This beam joins the front and rear crossbeams of a spraying drone and carries tank, battery and landing legs. Lengths run forward from its middle, heights from its mid-height.

- Gap between crossbeams: 570 mm. Sheets lie on its top and underside, 60 mm apart. Width: 30 mm at most.
- Sheets: M5 screws at ±257 and ±279 mm, 6 mm pins at ±268, into blocks inside the ends.
- Legs: M5 bolts straight through at ±224 ±15, height ±20.
- Cables enter from the inner side at ±224, through a 30 mm grommet hole.
- Battery guide, inner side: M4 at −138 ±23, height ±19.
- Arm clip, outer side: M4 at ±20, height ±19.
- Tank: screws in 14 mm rubber bushes at −36 and 140, height −19.
- Bending: 190 N·m at full thrust.
- Wet with spray and wash water. 1,000 a year.

Everything bolts to flat faces, and the load is bending in the upright plane. A tall box section suits both: 25 × 60 mm with a 2.5 mm wall, in 6061-T6, sawn to 570 mm. No die or weld is needed, only drilling and milling.

The weakest section is at the tank's bushes, where 14 mm holes pass through both walls. It keeps about 3,900 mm³, so 190 N·m gives about 50 MPa, well below the alloy's yield.

The leg bolts would crush a hollow beam. Their holes are therefore 8.2 mm in the outer wall and 5.5 mm in the inner one: a spacer slides in from outside and bears on the inner wall. Battery guide and arm clip need threads in a thin wall, so they get 6 mm holes for M4 rivet nuts.

The 30 mm cable holes lie at mid-height, where the wall carries little bending. Two 6 mm holes in the underside, at −70 and 90 mm, let water out.

The part in CadQuery (millimetres):

```python
"""Left side beam."""

import cadquery as cq

BEAM = 60
BEAM_Y = 315
SIDE_W = 25
SIDE_WALL = 2.5
SIDE_R = 3
BEAM_IN = BEAM_Y - BEAM / 2
BLOCK_Y = 264
BLOCK_HOLES = (-7, 15)
FRAME_PIN_D = 6
BLOCK_PIN = 4
RIVET_HOLE = 6
SIDE_PORT_D = 30
SIDE_SPACER_D = 8
SPACER_PLAY = 0.2
HOSE_CLIPS = (-70, 90)
LEG_Y = 224
BRACKET_BOLTS = [(y, z) for y in (-15, 15) for z in (-20, 20)]
CLIP_SCREWS = [(y, z) for y in (-20, 20) for z in (-19, 19)]
TANK_MOUNTS = [(y, -19) for y in (-36, 140)]
MOUNT_BUSH_D = 14
SIDE_BOLTS = [(s * LEG_Y + y, z) for s in (1, -1) for y, z in BRACKET_BOLTS]
BATTERY_Y = -138
RAIL_SCREWS = [(y, z) for y in (-23, 23) for z in (-19, 19)]

XY = cq.Workplane("XY")
YZ = cq.Workplane("YZ")

bore = (
    cq.Workplane("XY")
    .box(SIDE_W - 2 * SIDE_WALL, 2 * BEAM_IN, BEAM - 2 * SIDE_WALL)
    .edges("|Y")
    .fillet(SIDE_R - SIDE_WALL)
)
beam = cq.Workplane("XY").box(SIDE_W, 2 * BEAM_IN, BEAM).edges("|Y").fillet(SIDE_R).cut(bore)

# up and down
beam = (
    beam.copyWorkplane(XY)
    .pushPoints([(0, s * (BLOCK_Y + y)) for s in (1, -1) for y in BLOCK_HOLES])
    .circle(5.3 / 2)
    .cutThruAll()
    .copyWorkplane(XY)
    .pushPoints([(0, s * (BLOCK_Y + BLOCK_PIN)) for s in (1, -1)])
    .circle(FRAME_PIN_D / 2)
    .cutThruAll()
    .copyWorkplane(XY)
    .pushPoints([(0, y) for y in HOSE_CLIPS])  # hose clips on the right, drains on the left
    .circle(RIVET_HOLE / 2)
    .cutBlind(-BEAM)
)

# through both side walls
beam = beam.copyWorkplane(YZ).pushPoints(TANK_MOUNTS).circle(MOUNT_BUSH_D / 2).cutThruAll()

# inner wall, +x
beam = (
    beam.copyWorkplane(YZ)
    .pushPoints([(BATTERY_Y + y, z) for y, z in RAIL_SCREWS])
    .circle(RIVET_HOLE / 2)
    .cutBlind(SIDE_W)
    .copyWorkplane(YZ)
    .pushPoints(SIDE_BOLTS)
    .circle(5.5 / 2)
    .cutBlind(SIDE_W)
    .copyWorkplane(YZ)
    .pushPoints([(LEG_Y, 0), (-LEG_Y, 0)])
    .circle(SIDE_PORT_D / 2)
    .cutBlind(SIDE_W)
)

# outer wall, -x
beam = (
    beam.copyWorkplane(YZ)
    .pushPoints(SIDE_BOLTS)
    .circle((SIDE_SPACER_D + SPACER_PLAY) / 2)
    .cutBlind(-SIDE_W)
    .copyWorkplane(YZ)
    .pushPoints(CLIP_SCREWS)
    .circle(RIVET_HOLE / 2)
    .cutBlind(-SIDE_W)
)

result = beam
```
